This is the arm that carries a wheel of a robot that weighs 10.6 kg with its load. One design serves all four corners; four are needed a year.

Datum: the middle of the inner pivot axis, x along that axis, y outward. All three pins are 3.94 mm thick and parallel to x.
- y = 0: the chassis lug, 27.6 mm wide, 5 mm radius.
- y = 48: the shock absorber's eye, 6 mm wide, 10 mm across. Front corners have it at x = 8.8, rear corners at x = −23.2, beside the arm.
- y = 70: the wheel carrier's eye, 24 mm wide, 5.5 mm radius.

The arm swings 12° up and 8° down. Worst case, one wheel bears the whole loaded robot: 104 N upward at the outer pin, held by about 170 N in the shock. Expect grit and dry weather.

Four arms a year cannot pay for a mould, and the shape is all forks and pockets, so it is printed in PA12 powder. The pin holes are then reamed to 4 mm in a jig, which leaves 0.06 mm to turn in.

The arm is 10 mm thick. Its inner fork is 46 mm wide over a 28 mm gap, and its outer fork 40 mm over 24.4 mm, so each eye has 0.2 mm a side. The wide inner fork also resists the twist from the rear shock, which pushes beside the arm. The front shock stands in a 6.4 mm pocket.

At the shock pin, 104 N × 22 mm over 524 mm³ is 4.4 MPa, low for nylon. That allows three triangular windows between the forks, which save material; beside the middle one the stress is about 4.6 MPa. Both figures are for bending alone. At the rear corners the shock's downward 152 N, 23.2 mm off the middle, also twists the arm by 3.5 Nm. The inner fork's prongs, 37 mm apart, hold that with 95 N each, and the one on the shock's side bears 119 N in all: 6.3 MPa at its root, 8 mm from the pin. If that side of the arm had no help from the other, 119 N × 34.5 mm over 180 mm³ would make 23 MPa beside the middle window, about half the strength of printed PA12, so the windows can stay. The holes have 0.4 mm lead-ins to guide the pins.

CAD program (build123d, mm):

```python
"""Lower wishbone."""

import math
from collections import namedtuple
from build123d import *

AXLE_X = 265
REAR, FRONT, RIGHT, LEFT = -AXLE_X, AXLE_X, -1, 1
SIDES = (RIGHT, LEFT)
PLAY = 0.2  # gap on each side of an eye in its fork
LEAD_IN = 0.4  # chamfer of the mouths and lugs that are put together
ARM_L = 70
PIN_D = 4
LOWER_T, LOWER_IN_W, LOWER_OUT_W, LOWER_IN_GAP, LOWER_OUT_GAP = 10, 46, 40, 28, 24.4
SHOCK_ARM_Y = 48
EYE_W = 6
SHOCK_X = {REAR: -(LOWER_OUT_W + EYE_W) / 2 - PLAY, FRONT: 8.8}
UP = (0, 0, 1)
AHEAD = (1, 0, 0)
BACK = (-1, 0, 0)
TO_LEFT = (0, 1, 0)
CUT = Mode.SUBTRACT
POINT = 0.3  # a drill's point, in diameters
Drilled = namedtuple("Drilled", "at along d depth tap thread sink ream flat blind", defaults=(0, 0, 0, False, False, False))


def facing(at, axis=UP, x=None):
    """The plane at a point whose z runs along the axis."""
    return Plane(at, x_dir=x or (TO_LEFT if abs(Vector(axis).X) > 0.99 else AHEAD), z_dir=axis)


def polar(r, degrees):
    return r * math.cos(math.radians(degrees)), r * math.sin(math.radians(degrees))


def outline(corners, plane=Plane.XY):
    """A sketch through corners (x, y) or (x, y, radius)."""
    with BuildSketch(plane) as sketch:
        Polygon(*[c[:2] for c in corners], align=None)
        for x, y, *radius in corners:
            if radius:
                fillet(sketch.vertices().sort_by_distance((x, y, 0))[0], radius[0])
    return sketch.sketch


def oblong(x0, x1, y0, y1, *radius):
    return [(x0, y0, *radius), (x1, y0, *radius), (x1, y1, *radius), (x0, y1, *radius)]


def slab(corners, start, end, plane=Plane.XY, mode=Mode.ADD):
    """Extrudes an outline between two heights over the plane."""
    extrude(outline(corners, plane.offset(start)), amount=end - start, dir=plane.z_dir, mode=mode)


def turn(profile, plane=Plane.XY, mode=Mode.ADD):
    """Revolves a profile (radius, z) about the plane's z axis."""
    revolve(outline(profile, Plane(plane.origin, plane.x_dir, -plane.y_dir)), Axis(plane.origin, plane.z_dir), mode=mode)


def solid_of(profile):
    """Closes a turned outside, listed along +z, on the axis."""
    return [(0, profile[0][1])] * (profile[0][0] > 0) + profile + [(0, profile[-1][1])] * (profile[-1][0] > 0)


def reamed(at, along, d, depth, lead=LEAD_IN):
    return Drilled(at, along, d, depth, sink=d + 2 * lead, ream=True)


def mouth(at, along, d, lead=LEAD_IN):
    """Cuts the lead-in of a bore."""
    turn(solid_of([(d / 2 + lead, 0), (d / 2, lead)]), facing(at, along), CUT)


def far_mouths(holes):
    for h in holes:
        mouth(Vector(h.at) + Vector(h.along) * h.depth, -Vector(h.along), h.d)


def drill(holes):
    """Cuts holes. Threads are plain, at their major diameter; a blind one ends in the drill's point."""
    for h in holes:
        r = h.d / 2
        wall = [(h.tap / 2, 0), (h.tap / 2, h.thread)] + [(r, h.thread), (r, h.depth)] * (h.depth > h.thread) if h.tap else [(r, 0), (r, h.depth)]
        if h.sink:
            wall[:1] = [(h.sink / 2, 0), (wall[0][0], h.sink / 2 - wall[0][0])]
        point = POINT * h.d if h.blind or h.tap and h.depth > h.thread else 0
        turn([(0, 0), *wall, (0, h.depth + point)], facing(h.at, h.along), CUT)


def wrapped(discs, start, end, plane=Plane.XY, mode=Mode.ADD):
    """Extrudes what a taut string encloses round discs (x, y, radius), listed anticlockwise."""
    normals = []
    for (x0, y0, r0), (x1, y1, r1) in zip(discs, discs[1:] + discs[:1]):
        normals.append(math.degrees(math.atan2(y1 - y0, x1 - x0) - math.acos((r0 - r1) / math.hypot(x1 - x0, y1 - y0))))
    on = lambda disc, angle: Vector(disc[:2]) + Vector(polar(disc[2], angle))
    with BuildSketch(plane.offset(start)) as sketch:
        with BuildLine():
            for k, disc in enumerate(discs):
                a, b = normals[k - 1], normals[k]
                ThreePointArc(on(disc, a), on(disc, a + (b - a) % 360 / 2), on(disc, b))
                Line(on(disc, b), on(discs[(k + 1) % len(discs)], b))
        make_face()
    extrude(sketch.sketch, amount=end - start, dir=plane.z_dir, mode=mode)


LOWER_ARM_HOLES = [reamed((w / 2, y, 0), BACK, PIN_D, w) for y, w in ((0, LOWER_IN_W), (SHOCK_ARM_Y, LOWER_OUT_W), (ARM_L, LOWER_OUT_W))]

inner, outer, half = LOWER_IN_W / 2, LOWER_OUT_W / 2, LOWER_T / 2
with BuildPart() as arm:
    wrapped([(0, 0, half), (ARM_L, 0, half)], -inner, inner, Plane.YZ)
    for way in SIDES:
        slab([(way * inner, 8), (way * outer, 32), (way * outer, ARM_L + half), (way * inner, ARM_L + half)], -half, half, mode=CUT)
        slab([(way * 16, 12.5, 2), (way * 14, 33, 2), (way * 3.5, 12.5, 2)], -half, half, mode=CUT)
    slab([(0, 16, 2), (10.5, 36.5, 2), (-10.5, 36.5, 2)], -half, half, mode=CUT)
    slab(oblong(-LOWER_IN_GAP / 2, LOWER_IN_GAP / 2, -10, 8, 2), -half, half, mode=CUT)
    slab(oblong(-LOWER_OUT_GAP / 2, LOWER_OUT_GAP / 2, ARM_L - 10, ARM_L + 10, 2), -half, half, mode=CUT)
    slab(oblong(SHOCK_X[FRONT] - EYE_W / 2 - PLAY, SHOCK_X[FRONT] + EYE_W / 2 + PLAY, SHOCK_ARM_Y - 8.5, SHOCK_ARM_Y + 7, 1), -half, half, mode=CUT)
    drill(LOWER_ARM_HOLES)
    far_mouths(LOWER_ARM_HOLES)

result = arm.part
```
